In a spring-applied motor brake, three M4 screws on a radius of 46.5 mm hold a fixed plate to the magnet body. Round each screw goes a part that keeps the plate at its distance and guides the armature, which slides along it in a slot 7.2 mm wide. Between body and plate lie, when the brake is closed, an air gap of 0.2 mm, the 5.5 mm armature, and a 2 mm disc with a 1.5 mm lining on each side. The armature passes on 10.3 N m, which one guide may have to take alone. Magnetic flux crosses the gap right beside it; 9,000 are used a year.

The stack adds up to 0.2 + 5.5 + 2 + 3 = 10.7 mm, and that length sets the air gap. So the part is a plain sleeve, turned and parted from bar, then faced to the length that the measured stack needs.

It is 303 stainless, which is practically non-magnetic. Mild steel would lead flux past the gap into the fixed plate and pull the armature sideways. It also needs no plating, which would alter the faced length.

Outside it is 7 mm, with 0.2 mm of play in the armature's slot, so the armature slides freely. If one sleeve takes the whole torque, the force is 10.3 N m / 46.5 mm = 222 N, or 6 MPa on the 5.5 mm armature. The 4.2 mm bore fits closely round the M4 screw and keeps the sleeve on its circle. Both outer edges have a 0.3 mm chamfer.

The part in CadQuery (millimetres):

```python
"""Brake spacer."""

import cadquery as cq

SMALL_CHAMFER = 0.3
BRAKE_GAP = 0.2
ARMATURE_T = 5.5
DISC_T = 2
LINING_T = 1.5
SPACER_D = 7
SPACER_BORE = 4.2
SPACER_L = BRAKE_GAP + ARMATURE_T + DISC_T + 2 * LINING_T


def make_tube(outside, bore, length):
    return cq.Workplane("XY").circle(outside / 2).circle(bore / 2).extrude(length)


spacer = (
    make_tube(SPACER_D, SPACER_BORE, SPACER_L)
    .edges(cq.selectors.RadiusNthSelector(-1))
    .chamfer(SMALL_CHAMFER)
)

result = spacer
```
